- Large wheel of a servo's third mesh, fixed on the pinion that drives the output.
- Datum: the shoulder on that pinion, z 0. Above it the pinion's ten teeth (module 0.5, 20°, shift +0.4) are cut to 5.4 mm diameter up to z 2.8.
- Driven by a 10-tooth pinion: module 0.4, 20°, shift +0.4, 9.0 mm away, full teeth from z -0.25 to 2.8. Ratio 3.5:1.
- Over the driving pinion a 4.4 mm bush flange hangs down to z 2.85. The whole gear can rise by 0.05.
- Below, the 10.4 mm hub on the driving pinion ends at z -0.25, and the output wheel's top is at z -0.45. The output wheel's 7 mm shaft stands 11 mm away.
- Worst case: 0.9 N m, 128 N on a tooth; 486 rpm unloaded.
- Greased, 70 °C. Quantity: 1,500 yearly.

Two neighbours bound this wheel: the bush flange over its rim and the output shaft beside it.

- The ratio asks for 35 teeth of module 0.4. With a shift of -0.4 to match the pinion, the tips come to 14.48 mm and pass the shaft by 0.26.
- The width is 2.7 mm. At the top of its play the rim still passes 0.1 under the flange, while the pinion's end, 0.1 proud, takes the thrust.
- The hole is a ten-pointed star that follows the pinion's shortened teeth, with 0.01 mm of room at the tips and 0.02 on the flanks for retaining compound. At 0.9 N m the flanks carry 360 N on about 10.8 mm², or 33 MPa, so the bond is not what drives.

420 stainless, hardened to 54 HRC, stands the tooth load. The flat blank is turned, broached and hobbed straight through.

CAD program (CadQuery, mm):

```python
"""Third wheel."""

import math
import cadquery as cq

class Gear:
    def __init__(self, module, teeth, shift, thinned):
        self.module = module
        self.teeth = teeth
        self.shift = shift
        self.thinned = thinned  # its half of the mesh's backlash

    @property
    def pitch_d(self):
        return self.module * self.teeth

    @property
    def tip_d(self):
        return self.pitch_d + 2 * self.module * (1 + self.shift)

    @property
    def root_d(self):
        return self.pitch_d - 2 * self.module * (DEDENDUM - self.shift)


PRESSURE_ANGLE, SHIFT = 20, 0.4
CLOSE = 0.015  # teeth are thinned less toward the output
DEDENDUM, HOB_TIP_R = 1.25, 0.38  # in modules
THIRD_WHEEL = Gear(0.4, 35, -SHIFT, CLOSE)
THIRD_PINION = Gear(0.5, 10, SHIFT, CLOSE)
STUB = {THIRD_PINION: (5.4, 4.6)}
STUB_TIP_GAP = 0.01
STUB_FLANK_GAP = 0.02
THIRD_WHEEL_W = 2.7


def polar(r, degrees):
    return r * math.cos(math.radians(degrees)), r * math.sin(math.radians(degrees))


def half_tooth(gear, r):
    """Half the angle that an involute tooth takes at radius r."""
    alpha = math.radians(PRESSURE_ANGLE)
    here = math.acos(min(1, gear.pitch_d / 2 * math.cos(alpha) / r))
    thickness = gear.module * (math.pi / 2 + 2 * gear.shift * math.tan(alpha)) - gear.thinned
    return math.degrees(thickness / gear.pitch_d + math.tan(alpha) - alpha - math.tan(here) + here)


def root_fillet(gear):
    """(radius, angle from the middle of the gap) along the fillet that the hob's rounded tip leaves, from the root up."""
    alpha, pitch_r, tip_r = math.radians(PRESSURE_ANGLE), gear.pitch_d / 2, HOB_TIP_R * gear.module
    sunk = pitch_r - gear.root_d / 2 - tip_r
    aside = gear.module * (math.pi / 4 - DEDENDUM * math.tan(alpha)) - tip_r * (1 - math.sin(alpha)) / math.cos(alpha) + gear.thinned / 2
    points = []
    for normal in map(math.radians, (90, 65, 45, 30, PRESSURE_ANGLE)):
        ray = sunk / math.sin(normal) + tip_r
        u, v = ray * math.cos(normal), pitch_r - ray * math.sin(normal)
        points.append((math.hypot(u, v), math.degrees(math.atan2(u, v) - (sunk / math.tan(normal) - aside) / pitch_r)))
    return points


def teeth_outline(gear):
    """Involute teeth, the first on +x."""
    tip, step = gear.tip_d / 2, 360 / gear.teeth
    blend = [(r, step / 2 - angle) for r, angle in root_fillet(gear)]
    (root, at_root), foot = blend[0], blend[-1][0]
    flank = [blend[-1], *[(r, half_tooth(gear, r)) for r in (foot + (tip - foot) * part for part in (0.15, 0.4, 0.7))], (tip, half_tooth(gear, tip))]
    outline = cq.Workplane("XY").moveTo(*polar(root, -at_root))
    for middle in (k * step for k in range(gear.teeth)):
        for curve in (blend, flank):
            outline = outline.spline([polar(r, middle - angle) for r, angle in curve[1:]], includeCurrent=True)
        outline = outline.threePointArc(polar(tip, middle), polar(tip, middle + flank[-1][1]))
        for curve in (flank, blend):
            outline = outline.spline([polar(r, middle + angle) for r, angle in curve[-2::-1]], includeCurrent=True)
        outline = outline.threePointArc(polar(root, middle + step / 2), polar(root, middle + step - at_root))
    return outline.close()


def star_hole(pinion):
    """The broached hole for a pinion's stub: the tips centre it, and the flanks carry the torque."""
    tip, pilot = STUB[pinion][0] / 2 + STUB_TIP_GAP, STUB[pinion][1] / 2
    flank = [(r, half_tooth(pinion, r) + math.degrees(STUB_FLANK_GAP / r)) for r in (pilot, (pilot + tip) / 2, tip)]
    step = 360 / pinion.teeth
    hole = cq.Workplane("XY").moveTo(*polar(pilot, -flank[0][1]))
    for middle in (k * step for k in range(pinion.teeth)):
        hole = (
            hole.spline([polar(r, middle - angle) for r, angle in flank[1:]], includeCurrent=True)
            .threePointArc(polar(tip, middle), polar(tip, middle + flank[-1][1]))
            .spline([polar(r, middle + angle) for r, angle in flank[-2::-1]], includeCurrent=True)
            .lineTo(*polar(pilot, middle + step - flank[0][1]))
        )
    return hole.close()


gear = THIRD_WHEEL
width = THIRD_WHEEL_W
pinion = THIRD_PINION

result = teeth_outline(gear).extrude(width).cut(star_hole(pinion).extrude(width))
```
